Design the hub between a floor robot's drive shaft and its tyre. Measure from the gear arm's face toward the wheel.

A bearing housing 19.6 mm across stands out 5.9 mm, with a 14 mm hole in its end. Inside it, the bearing's inner ring, 10.6 mm across, has its face at 4.4 mm. A hexagonal shaft, 6.6 mm across flats at the ring and tapering by 0.6 degrees a side to 6.4 mm, runs on to 13.5 mm; its end has a pilot for a 2.9 mm tapping screw with a head 5.5 mm across and 2.4 mm high. A wall stands at 20.5 mm.

The rubber tyre is 18 mm wide, centred at 9.5 mm, with a 55 mm bore before stretching. Six pockets inside it, each 8 mm round the bore and 2.8 mm wide, reach out to 57.8 mm diameter.

The shaft gives up to 0.5 N m, and one wheel may carry the whole robot, 27 N. Hair and dust everywhere. 120,000 a year.

The hub has to reach over the bearing housing and still sit under the middle of the tyre. So it is a cup, 56 mm across and 17 mm wide, open toward the arm and closed by a 2 mm web on the far side. Its rim ends 1 mm short of the arm's face. It is moulded in ABS and parted at the tyre's middle, through the lugs.

A central boss passes through the housing's hole and bears on the inner ring. Its hexagonal socket takes the torque: 0.5 N m puts up to 8 MPa on the flats over 9.1 mm of length. The screw only holds the hub on, and its head is sunk in the web.

Stretching from 55 to 56 mm grips the tyre, and six lugs, 0.9 mm high, stop it from creeping. At full torque each carries 3 N, about 1.2 MPa.

Six ribs, 1.4 mm thick, tie boss and rim to the web. They end 3 mm clear of the bearing housing.

The model, in build123d:

```python
"""Wheel hub. The gear arm's face is z = 0, and the wheel lies toward -z."""

import math
from build123d import *

WALL = 2
DRAFT = 0.6
FILLET = WALL / 2
RIB_FILLET = WALL / 4
CLEAR = 3.2
TRACK = 206
TYRE_W = 18
HUB_R = 28
LUGS, LUG = 6, (0.9, 8, 2.8)  # key the tyre to its hub
ARM_X = 112.5
BEARING_W = -4.4


def polar(r, angle, about=(0, 0)):
    return about[0] + r * math.cos(math.radians(angle)), about[1] + r * math.sin(math.radians(angle))


def outline(*corners):
    """A polygon of corners (x, y) or (x, y, radius)."""
    face = Face(Wire.make_polygon([c[:2] for c in corners]))
    for corner in (c for c in corners if c[2:] and c[2]):
        face = face.fillet_2d(corner[2], [face.vertices().sort_by_distance((*corner[:2], 0))[0]])
    return face


def rect(x0, x1, y0, y1, r=0, grow=0):
    r = r and max(r + grow, 0.5)
    return outline((x0 - grow, y0 - grow, r), (x1 + grow, y0 - grow, r), (x1 + grow, y1 + grow, r), (x0 - grow, y1 + grow, r))


def centred(length, width, r=0, at=(0, 0)):
    return rect(at[0] - length / 2, at[0] + length / 2, at[1] - width / 2, at[1] + width / 2, r)


def pad(face, z0, z1, draft=DRAFT):
    """The sketch, true to size at z0, extruded to z1 and narrowing on its way."""
    base = Plane((0, 0, z0), z_dir=(0, 0, math.copysign(1, z1 - z0)))
    with BuildPart() as feature:
        extrude(face.moved(Pos(Z=z0)), amount=abs(z1 - z0), dir=base.z_dir)
    solid = feature.solid()
    sides = [f for f in solid.faces() if abs(f.normal_at().Z) < 0.5]
    return solid.draft(sides, base, draft) if draft else solid


def prism(face, z0, z1):
    return pad(face, z0, z1, 0)


def block(x0, x1, y0, y1, z0, z1):
    return Solid.make_box(abs(x1 - x0), abs(y1 - y0), abs(z1 - z0), Plane((min(x0, x1), min(y0, y1), min(z0, z1))))


def post(d, z0, z1, at=(0, 0), draft=DRAFT):
    base, end = Plane((*at[:2], z0), z_dir=(0, 0, math.copysign(1, z1 - z0))), d / 2 - abs(z1 - z0) * math.tan(math.radians(draft))
    return Solid.make_cone(d / 2, end, abs(z1 - z0), base) if draft else Solid.make_cylinder(d / 2, abs(z1 - z0), base)


def rod(d, z0, z1, at=(0, 0)):
    return post(d, z0, z1, at, 0)


def edges_at(shape, z):
    return shape.edges().filter_by(lambda edge: all(abs((edge @ t).Z - z) < 0.01 for t in (0, 0.3, 1)))


def sharp_edges(solid, inside):
    """Its inside corners, or its outside ones."""
    normals = {}
    for face in solid.faces():
        for edge in face.edges():
            normals.setdefault(edge, []).append(face.normal_at(edge @ 0.5))
    return ShapeList(edge for edge, (a, *b) in normals.items() if b and a.get_angle(b[0]) > 30 and solid.is_inside(edge @ 0.5 + (a - b[0]).normalized() * 0.05) == inside)


def rounded(pocket, r, open_at):
    """A pocket whose edges are rounded, but for those of its mouth; cut away, it leaves fillets."""
    pocket = pocket.solid()
    mouth = edges_at(pocket, open_at)
    return pocket.fillet(r, [edge for edge in sharp_edges(pocket, False) if edge not in mouth])


def coved(solids, r):
    """The solids joined, with a fillet in each inside corner."""
    joined = (Part() + solids).solid()
    return joined.fillet(r, sharp_edges(joined, True))


def standing(solids, ground, r):
    """What the solids add to the ground, with fillets round their roots."""
    return coved([*solids, ground], r) - ground


def rooted(face, z0, z1, r):
    """A pad with a fillet round its root."""
    return standing([pad(face, z0, z1)], prism(centred(400, 400), z0, z0 - math.copysign(9, z1 - z0)), r)


def turned(*profile, at=(0, 0), arc=360, middle=-90):
    """The profile of corners (r, z) or (r, z, radius), revolved about an upright axis."""
    with BuildPart() as feature:
        revolve(outline(*profile).moved(Location(Plane.XZ)), Axis.Z, arc)
    return feature.solid().moved(Location((*at[:2], 0), middle - arc / 2))


def cut(*solids):
    add(list(solids), mode=Mode.SUBTRACT)


def hexagon(across):
    return outline(*(polar(across / math.sqrt(3), 60 * k) for k in range(6)))


def tyre_lugs(w):
    height, length, width = LUG
    return [block(HUB_R - 1, HUB_R + height, -length / 2, length / 2, w - width / 2, w + width / 2).moved(Rot(Z=360 / LUGS * (k + 0.5))) for k in range(LUGS)]


inboard, web, middle, seat = -TYRE_W, WALL - TYRE_W, TRACK / 2 - ARM_X, 2.5 - TYRE_W + 2
with BuildPart() as hub:
    add([turned((0, inboard), (HUB_R - 0.7, inboard), (HUB_R - 0.1, inboard + 0.6), (HUB_R, middle), (HUB_R - 0.1, -1), (0, -1)), *tyre_lugs(middle)])
    cut(rounded(post(2 * (HUB_R - 1.8), -1, web), FILLET, -1))
    add(turned((0, inboard + 1), (7, inboard + 1), (7, web), (5.6, web, FILLET), (5.3, BEARING_W), (0, BEARING_W)))
    with PolarLocations(0, 6):
        add(rooted(rect(5, HUB_R - 1.5, -0.7, 0.7), web, inboard + 9, RIB_FILLET))
    cut(pad(hexagon(6.7), BEARING_W, seat), rod(6.6, inboard, seat - WALL), rod(CLEAR, inboard, seat))

result = hub.part
```
